- Keeps a turning steel gear from rubbing on the aluminium floor of its pocket, in a greased and sealed wheel drive.
- Datum: the axle's centre line and the pocket floor.
- A hardened ring of 20 mm outside diameter passes through the washer and turns with the gear.
- A needle bearing cup, 26 mm across, lies flush in the floor; its bore's chamfer reaches 27 mm.
- The gear's side face runs 1.1 mm above the floor at mid-float, and floats 0.1 mm either way.
- The gear's tooth roots lie at 33.8 mm diameter. A neighbouring gear's teeth come within 17.2 mm of the axle's centre.
- Side load: 75 N steady, 930 N in a knock. Speed: up to 23 rpm.
- Six in each robot, 720 a year.

The washer needs a material that runs on steel with little grease and is hard enough not to dish, so it is hard-rolled phosphor bronze strip. Strip already has the right thickness and finish, and only the outline is cut.

- **Thickness 1 mm** fills the gap and leaves the gear its float.
- **Bore 20.3 mm** centres it on the 20 mm ring with 0.15 mm of clearance all round.
- **Outside 32 mm** gives it a 2.5 mm wide land on the floor beyond the cup's chamfer. It also stays inside the tooth roots and 1.2 mm short of the neighbouring gear.

The land's area is π/4 × (32² − 27²) = 232 mm². The steady load presses with 0.32 MPa and a knock with 4.0 MPa, both low for bronze at this speed. It has no tab or pin, since it may turn with either face.

The model, in CadQuery:

```python
"""Inner thrust washer."""

import cadquery as cq

THRUST_D = 32
THRUST_T = 1
IR15 = (15, 20, 12)

inner = IR15[1] + 0.3
outer = THRUST_D
length = THRUST_T

result = cq.Workplane("XY").circle(outer / 2).circle(inner / 2).extrude(length)
```
